A cable harness climbs the outside of a robot's lower arm, and this bracket holds its lower clamp.

- Mounting: a machined pad on the arm with two M6 threads, 90 mm apart across the arm. Datum: midway between them, on the pad's face.
- Clamp: base 84 x 42 mm, held by two M5 screws 71 apart across the arm. Its base must be parallel to the pad, 23 mm out from it and centred 92 mm below the datum.
- The M5 screws enter from outside. Nuts behind can't be reached.
- Customers want two M6 fixing points for their own hoses, 150 mm below the datum and 65 mm to either side.
- Harness pull: up to 100 N in any direction, repeated with each move.
- Indoors, visible; 1,000 a year.

Pad and clamp lie in parallel planes 23 mm apart, which is a joggle: one laser-cut blank with two opposite bends of 38°. The bends lift the long flap's back 18 mm off the pad, and the sheet itself makes up the other 5.

The thickness comes from the threads. With no nuts behind, the M5 clamp screws hold in the sheet, and 5 mm gives them one full diameter of thread. The two M6 points for hoses are tapped near the flap's lower end.

I keep the full 170 mm width through both bends. A pull of 100 N, 92 mm from the screws, then bends the section through their holes, 157 x 5²/6 = 654 mm³, at 14 MPa, low enough for endless small tugs.

It is mild steel, tumbled so that no edge cuts a hose, and powder coated with the threads masked.

The part in build123d (millimetres):

```python
"""Lower saddle."""

import math
from collections import namedtuple
from build123d import *

LEAD_IN = 0.5
RAMP_L, RAMP_RISE = 3, 1.1  # 20 degree lead-in of a bore that an O-ring enters, ISO 3601-2
DRILL_POINT = 0.18  # of the diameter: a carbide drill of 140 degrees
COUNTERBORE = {4: 8, 5: 10, 6: 11, 8: 14.5, 10: 17.5, 12: 20, 16: 26}
SIDES = {"+X": (1, 0, 0), "-X": (-1, 0, 0), "+Y": (0, 1, 0), "-Y": (0, -1, 0), "+Z": (0, 0, 1), "-Z": (0, 0, -1)}
Pocket = namedtuple("Pocket", "name side mouth floor centre d corners cored fit ramp", defaults=(None, 0, False, False))
Track = namedtuple("Track", "name side mouth floor centre r width start end")  # a round-ended groove along an arc
Sheet = namedtuple("Sheet", "t corners holes windows tapped folds", defaults=((), (), (), ()))  # holes and tapped: (x, y, d)
Fold = namedtuple("Fold", "start end angle flap")  # the flap's x runs from start to end, its y away to the left


def polar(r, angle, centre=(0, 0)):
    return centre[0] + r * math.cos(math.radians(angle)), centre[1] + r * math.sin(math.radians(angle))


def ring(pcd, count, first=0, centre=(0, 0)):
    return [polar(pcd / 2, first + 360 * k / count, centre) for k in range(count)]


def grid(us, vs):
    return [(u, v) for u in us for v in vs]


def oblong(u0, u1, v0, v1, r=0):
    return [(u0, v0, r), (u1, v0, r), (u1, v1, r), (u0, v1, r)]


def sized(spots, d):
    return [(*spot, d) for spot in spots]


def point(side, level, spot=(0, 0)):
    """A spot on a face: (y, z) on an X face, (x, z) on a Y face, (x, y) on a Z face."""
    u, v = spot[:2]
    return {"X": (level, u, v), "Y": (u, level, v), "Z": (u, v, level)}[side[1]]


def facing(side, level=0, spot=(0, 0)):
    return Plane(point(side, level, spot), x_dir=(0, 1, 0) if side[1] == "X" else (1, 0, 0), z_dir=SIDES[side])


def along(side, level=0, spot=(0, 0), spin=0):
    """Where a round piece lies whose z points to that side."""
    return facing(side, level, spot).location * Rot(0, 0, spin)


SADDLE_SCREWS = (-45, 45)
CLAMP_SCREW = 35.5
BRACKET_T = 5


def clamp_holes(centre, angle):
    """Tapped holes for a clamp whose harness runs at that angle."""
    return sized(ring(2 * CLAMP_SCREW, 2, angle + 90, centre), 5)


def joggle(start, end, rise, angle, flap):
    """Two bends that lift a flap clear of the face that the sheet is screwed to."""
    width = math.dist(start, end)
    return Fold(start, end, angle, Sheet(flap.t, oblong(0, width, 0, rise), folds=[Fold((0, rise), (width, rise), -angle, flap)]))


def tongue(width, length, r=6):
    return [(0, 0), (width, 0), (width, length, r), (0, length, r)]


SADDLE_HALF = 85
LOWER_CLAMP = ((SADDLE_HALF, 48), 90)
LOWER_SPARES = grid((20, 2 * SADDLE_HALF - 20), [106])
LOWER_SADDLE = Sheet(BRACKET_T, [(-SADDLE_HALF, -16), (SADDLE_HALF, -16), (SADDLE_HALF, 20, 6), (-SADDLE_HALF, 20, 6)], sized(grid(SADDLE_SCREWS, [0]), 6.6),
                     folds=[joggle((SADDLE_HALF, -16), (-SADDLE_HALF, -16), 24, 38, Sheet(BRACKET_T, tongue(2 * SADDLE_HALF, 136), tapped=clamp_holes(*LOWER_CLAMP) + sized(LOWER_SPARES, 6)))])


def rounded_corners(corners):
    """For each corner of an outline: where its radius begins, its middle and its end."""
    for before, corner, after in zip([corners[-1], *corners], corners, [*corners[1:], corners[0]]):
        tip, r = Vector(*corner[:2]), corner[2] if len(corner) > 2 else 0
        back, on = (Vector(*before[:2]) - tip).normalized(), (Vector(*after[:2]) - tip).normalized()
        half = math.radians(back.get_angle(on)) / 2
        yield (tip + back * r / math.tan(half), tip + (back + on).normalized() * r * (1 / math.sin(half) - 1), tip + on * r / math.tan(half)) if r else (tip, None, tip)


def outline(corners):
    """A face from corners (u, v) or (u, v, radius)."""
    turns, edges = list(rounded_corners(corners)), []
    for (start, middle, end), (following, _, _) in zip(turns, turns[1:] + turns[:1]):
        if middle is not None:
            edges.append(Edge.make_three_point_arc(start, middle, end))
        if (following - end).length > 1e-5:
            edges.append(Edge.make_line(end, following))
    return Face(Wire(edges))


def plan(side, level, corners):
    """An outline laid on a face."""
    plane = facing(side, level)
    return plane * outline([(*tuple(plane.to_local_coords(Vector(point(side, level, c))))[:2], *c[2:]) for c in corners])


def prism(side, start, end, corners):
    return Solid.extrude(plan(side, start, corners), point(side, end - start))


def spun(corners, place=Location()):
    """A solid of revolution from corners (r, z)."""
    return place * Solid.revolve(Plane.XZ * outline(corners), 360, Axis.Z)


def cutters(cut):
    """What a hole pattern, a pocket or a track takes away."""
    if isinstance(cut, Track):
        def at(radius, angle, beyond=0):
            return point(cut.side, cut.floor, polar(beyond * cut.width / 2, angle + 90, polar(radius, angle, cut.centre)))

        walls = (cut.r - cut.width / 2, cut.r + cut.width / 2)
        sides = [Edge.make_three_point_arc(*(at(radius, angle) for angle in (cut.start, (cut.start + cut.end) / 2, cut.end))) for radius in walls]
        ends = [Edge.make_three_point_arc(at(walls[0], angle), at(cut.r, angle, beyond), at(walls[1], angle)) for angle, beyond in ((cut.start, -1), (cut.end, 1))]
        return [Solid.extrude(Face(Wire(sides + ends)), point(cut.side, cut.mouth - cut.floor))]
    if isinstance(cut, Pocket):
        if cut.corners:
            return [prism(cut.side, cut.mouth, cut.floor, cut.corners)]
        r, depth = cut.d / 2, abs(cut.mouth - cut.floor)
        length, rise = (RAMP_L, RAMP_RISE) if cut.ramp else (LEAD_IN, LEAD_IN)
        mouth = [(r, depth - length), (r + rise, depth)] if cut.fit else [(r, depth)]
        return [spun([(0, 0), (r, 0), *mouth, (0, depth)], along(cut.side, cut.floor, cut.centre))]
    wide, deep = (COUNTERBORE[cut.screw], cut.sink) if cut.sink else (cut.thread, cut.thread_depth)
    mouth = [(cut.d / 2, -deep), (wide / 2, -deep), (wide / 2, 6)] if wide else [(cut.d / 2, 6)]
    hole = spun([(0, -cut.depth - DRILL_POINT * cut.d), (cut.d / 2, -cut.depth), *mouth, (0, 6)])
    return [Plane(spot, z_dir=cut.out).location * hole for spot in cut.spots]


def machine(*cuts):
    """Takes faces, seats and holes out of the part that is being built."""
    for cut in cuts:
        add(cutters(cut), mode=Mode.SUBTRACT)


def bend_radius(t):
    return t if t < 6 else 2 * t


def bend_place(t, fold):
    """The start of a fold's edge, with x along it, and the height of the bend's axis."""
    edge = Pos(*fold.start) * Rot(0, 0, math.degrees(math.atan2(fold.end[1] - fold.start[1], fold.end[0] - fold.start[0])))
    return edge, t + bend_radius(t) if fold.angle > 0 else -bend_radius(t)


def flap_place(sheet, *which):
    """Where a flap lies, down the folds named by their numbers."""
    place = Location()
    for k in which:
        edge, height = bend_place(sheet.t, sheet.folds[k])
        place, sheet = place * edge * Pos(0, 0, height) * Rot(sheet.folds[k].angle, 0, 0) * Pos(0, 0, -height), sheet.folds[k].flap
    return place


def fold_up(sheet, place=Location()):
    """Adds a sheet with its holes, then each bend and the flap beyond it."""
    with BuildSketch(mode=Mode.PRIVATE) as blank:
        add(outline(sheet.corners))
        for window in sheet.windows:
            add(outline(window), mode=Mode.SUBTRACT)
        for x, y, d in [*sheet.holes, *sheet.tapped]:
            with Locations((x, y)):
                Circle(d / 2, mode=Mode.SUBTRACT)
    extrude(place * blank.sketch, sheet.t, Plane(place).z_dir)
    for k, fold in enumerate(sheet.folds):
        edge, height = bend_place(sheet.t, fold)
        cross_section = Plane.XZ * outline(oblong(0, math.dist(fold.start, fold.end), 0, sheet.t))
        add(place * edge * Solid.revolve(cross_section, abs(fold.angle), Axis((0, 0, height), (fold.angle, 0, 0))))
        fold_up(fold.flap, place * flap_place(sheet, k))


def sheet_piece(sheet, *cuts):
    with BuildPart() as piece:
        fold_up(sheet)
        machine(*cuts)
    return piece.part


result = sheet_piece(LOWER_SADDLE)
```
